- Main upright of a humanoid robot's trunk: everything above the waist hangs on it.
- Datum: the waist's tilt axis, which runs fore and aft, and the part's rear face.
- Tilt drive, behind: 32 mm pilot, eight M5 on a 50 mm circle, 4 mm dowel at radius 20.5.
- Two shoulder plates, behind, at 118 mm either side: M5 threads at heights 97, 137, 182 and 222; 5 mm dowels at 114 and 200.
- Neck plate, on top at height 233: three M4 at 0 and ±24 mm, 8 mm ahead of the rear face.
- In front, M3 screws from behind hold a screen carrier (±51 at 106, ±15 at 215) and a camera bar (±61 at 38). Two 32 mm speakers sit at ±86, height 58.
- Leads cross from back to front at heights 87 and 160, near the middle.
- Beyond 109 mm from the middle, nothing may stand more than 17 mm ahead of the rear face.
- Loads: 230 N m fore and aft, 140 N m about the tilt axis.

All neighbours bolt to a flat face, so a plate does the job. Bending fore and aft sets its thickness. It is weakest at the lowest shoulder screws, where the windows begin: about 50 mm of full width remains, and at 15.88 mm thick, 230,000 / (50 x 15.88² / 6) gives 109 MPa, with the thinner rims left out. 6061-T6 bears that; I keep the thickness for stiffness, because any lean here is multiplied at the hands.

The outline widens from the tilt drive to the shoulders and is cut by laser, with three windows where the shoulder plates stiffen the frame. The middle one, 84 mm wide, also passes the leads. The ribs between the windows are 18 mm wide and carry the lower carrier screws.

Outside 109 mm the front is milled down to 9.5 mm. An M5 head then ends 14.5 mm from the rear face, within the room given. The pilot is bored. The 5 mm dowel holes are reamed for a press fit, so the shoulder plates slip on; the 4 mm hole is reamed to 4.02 mm and slips over the dowel that is pressed into the tilt drive. The neck's threads go 10 mm into the top edge.

The model, in CadQuery:

```python
"""Spine. Z points up from the hip, so the tilt axis lies at z = 272; the rear face is y = 0, and the front looks toward -Y."""

import cadquery as cq

TILT_Z = 272  # waist tilt axis above the hip
SHOULDER_Z = 464
PRESS = 0.02
LEAD_IN = 0.4
PITCH = {4: 0.7}
TAP_DRILL = {4: 3.3}
CLEAR = {3: 3.4, 5: 5.5}
DOWEL = 5
DOWEL_PLAY = 0.02
S25 = dict(out_circle=50, out_count=8, out_screw=5, pilot=32, dowel=(4, 20.5))
RING_PLATE = 12
CARRIER_POSTS = [(side * x, z) for side in (-1, 1) for x, z in ((51, 378), (15, 487))]
BAR_Z = 310
BAR_POSTS = (-61, 61)
SPEAKER_X, SPEAKER_Z, SPEAKER_D = 86, 330, 32
SPINE = 15.88
SPINE_TOP = 505
SPINE_RIM = (109, 9.5)
SHOULDER_SEAT_X = 124
SHOULDER_BOLTS = (-95, -55, -10, 30)
SHOULDER_PINS = (-78, 8)
NECK_BOLTS = (-24, 0, 24)


def window(x, z, width, height, r):
    return cq.Workplane("XZ").center(x, z).rect(width, height).extrude(SPINE).edges("|Y").fillet(r)


def tap(m, depth, run_on=2.5):
    """Blind threads, with the tap drill's run-on, in pitches, and its point."""
    r, floor = TAP_DRILL[m] / 2, -depth - run_on * PITCH[m]
    return (
        cq.Workplane("XZ")
        .polyline([(0, 0), (m / 2, 0), (m / 2, -depth), (r, -depth), (r, floor), (0, floor - 0.6 * r)])
        .close()
        .revolve(360, (0, 0, 0), (0, 1, 0))
    )


def shoulder_bolts(heights):
    return [(side * (SHOULDER_SEAT_X - RING_PLATE / 2), SHOULDER_Z + z) for side in (1, -1) for z in heights]


# right half of the outline: x, z, blend radius
corners = [(40, TILT_Z - 38, 30), (106, 300, 24), (SHOULDER_SEAT_X + 1, 362, 30), (SHOULDER_SEAT_X + 1, SPINE_TOP, 6)]
right = [(x, z) for x, z, r in corners]
plate = cq.Workplane("XZ").polyline(right + [(-x, z) for x, z in right[::-1]]).close().extrude(SPINE)
for x, z, r in corners:
    at_corner = cq.selectors.BoxSelector((-x - 1, -SPINE - 1, z - 1), (x + 1, 1, z + 1))
    plate = plate.edges("|Y").edges(at_corner).fillet(r)

plate = plate.cut(window(0, 414, 84, 124, 16))
for side in (1, -1):
    plate = plate.cut(window(side * 82, 425, 44, 126, 12))

# rebates under the chest's flanks
rebates = (
    cq.Workplane("XZ", origin=(0, -SPINE_RIM[1], 0))
    .pushPoints([(side * (SPINE_RIM[0] + 140) / 2, (TILT_Z + SPINE_TOP) / 2) for side in (1, -1)])
    .rect(140 - SPINE_RIM[0], SPINE_TOP - TILT_Z)
    .extrude(SPINE - SPINE_RIM[1])
)
plate = plate.cut(rebates)

# pilot bore with its lead-in, dowel hole and screw holes for the tilt module's output
pilot_r = S25["pilot"] / 2
pilot = (
    cq.Workplane("XY", origin=(0, 0, TILT_Z))
    .polyline([(0, 0), (pilot_r + LEAD_IN, 0), (pilot_r, -LEAD_IN), (pilot_r, -SPINE), (0, -SPINE)])
    .close()
    .revolve(360, (0, 0, 0), (0, 1, 0))
)
output_screws = (
    cq.Workplane("XZ", origin=(0, 0, TILT_Z))
    .polarArray(S25["out_circle"] / 2, 180 / S25["out_count"], 360, S25["out_count"])
    .circle(CLEAR[S25["out_screw"]] / 2)
    .extrude(SPINE)
)
plate = plate.cut(pilot).cut(output_screws)

holes = (
    ([(S25["dowel"][1], TILT_Z)], S25["dowel"][0] + DOWEL_PLAY),
    (shoulder_bolts(SHOULDER_BOLTS), CLEAR[5]),
    (shoulder_bolts(SHOULDER_PINS), DOWEL - PRESS),
    (CARRIER_POSTS + [(x, BAR_Z) for x in BAR_POSTS], CLEAR[3]),
    ([(x, SPEAKER_Z) for x in (-SPEAKER_X, SPEAKER_X)], SPEAKER_D - 4),
)
for points, d in holes:
    plate = plate.cut(cq.Workplane("XZ").pushPoints(points).circle(d / 2).extrude(SPINE))

for x in NECK_BOLTS:
    plate = plate.cut(tap(4, 10).translate((x, -SPINE / 2, SPINE_TOP)))

result = plate
```
